The two axes of a robot's aiming head are each turned by a small motor through a worm stage. This is the screw that drives the wheel.

Positions run along its axis from the middle of the mesh, the motor's side positive.

- Wheel: bronze, 60 teeth, module 1, 38 mm between axes, cut for a single right-hand start.
- Ratio 60:1; the stage should resist being driven backwards.
- Bearings: 8 × 19 × 6 mm from −22 to −16, and 10 × 22 × 6 mm from 23 to 29.
- Motor: its face at 31 mm; a 5 mm shaft with a flat reaches 24 mm in from there; 1 N m.
- Peak torque on the wheel is 18 N m, so thrust is 18 / 0.030 = 600 N, mostly toward the motor.
- Motor and worm come out together, toward the motor.
- Greased and enclosed. 60 a year.

With 38 mm between axes and a wheel of 30 mm pitch radius, the worm's pitch diameter is 16 mm. A single start then climbs at atan(1/16) = 3.6°, shallow enough to resist back-driving at rest.

There is no room for a coupling, so the motor's shaft goes into the worm itself. A 5 mm socket, 23 mm deep, ends 1 mm beyond the shaft, and an M3 set screw bears on the flat. At least 2.5 mm of steel remains round it, at the 10 mm journal.

I turn it from 42CrMo4, which is hard-wearing against bronze, and blacken it. Socket, near journal and thread are cut in one chucking, so that the thread runs true to the motor. The necks beside the 20 mm thread, 11 and 12 mm, let the tool run out.

The 12 mm neck's shoulder passes thrust toward the motor to the larger bearing; the 11 mm neck's passes the rest to the smaller. The far journal is 8 mm and slides out of its bearing.

CAD program (CadQuery, mm):

```python
"""Worm."""

import math
import cadquery as cq

BEARINGS = {"6002": (15, 32, 9), "6204": (20, 47, 14), "6905": (25, 42, 9), "698": (8, 19, 6), "6900": (10, 22, 6)}
MODULE = 1
WORM_R = 8
BACKLASH = 0.03
WORM_HALF = 10
LEAD = math.pi * MODULE
WORM_BEARING = (-22, 23)  # where the far and the near bearing begin, toward the motor
MOTOR_SHAFT_L = 24
SET_SCREW_AT = 19


def turned(points):
    """A half section (radius, z) to revolve about Z."""
    return cq.Workplane("XZ").polyline(points).close()


FLANK = math.tan(math.radians(20))
FAR_END, NEAR_END = WORM_BEARING[0], WORM_BEARING[1] + BEARINGS["6900"][2]
FAR_SHOULDER, WORM_TIP_R, WORM_ROOT_R = FAR_END + BEARINGS["698"][2], WORM_R + MODULE, WORM_R - 1.25 * MODULE
WORM_SECTION = [(0, FAR_END), (3.6, FAR_END), (3.995, FAR_END + 0.4), (3.995, FAR_SHOULDER), (5.5, FAR_SHOULDER), (5.5, -WORM_HALF), (WORM_TIP_R - 2, -WORM_HALF), (WORM_TIP_R, -WORM_HALF + 1),
                (WORM_TIP_R, WORM_HALF - 1), (WORM_TIP_R - 2, WORM_HALF), (6, WORM_HALF), (6, WORM_BEARING[1]), (5, WORM_BEARING[1]), (5, NEAR_END - 0.4), (4.6, NEAR_END), (0, NEAR_END)]
WORM_ROOT_W, WORM_SOCKET = round(LEAD / 2 + BACKLASH - 2.5 * MODULE * FLANK, 2), (5, MOTOR_SHAFT_L - 1)


def make_worm():
    """Single start, right hand; the motor's shaft enters at +z."""
    start, flare = -4 * LEAD, WORM_ROOT_W / 2 + 2.6 * FLANK
    section = turned([(WORM_ROOT_R, start - WORM_ROOT_W / 2), (WORM_ROOT_R + 2.6, start - flare), (WORM_ROOT_R + 2.6, start + flare), (WORM_ROOT_R, start + WORM_ROOT_W / 2)])
    helix = cq.Wire.makeHelix(LEAD, LEAD, WORM_R, center=cq.Vector(0, 0, start))
    groove = section.sweep(helix, isFrenet=True, transition="transformed")

    worm = turned(WORM_SECTION).revolve(360, (0, 0, 0), (0, 1, 0))
    for k in range(8):
        worm = worm.cut(groove.translate((0, 0, k * LEAD)))

    socket_d, socket_depth = WORM_SOCKET
    socket = cq.Workplane("XY", origin=(0, 0, NEAR_END)).circle(socket_d / 2).extrude(-socket_depth)
    set_screw = cq.Workplane("YZ", origin=(6, 0, SET_SCREW_AT)).circle(3 / 2).extrude(-5)
    return worm.cut(socket).cut(set_screw)


result = make_worm()
```
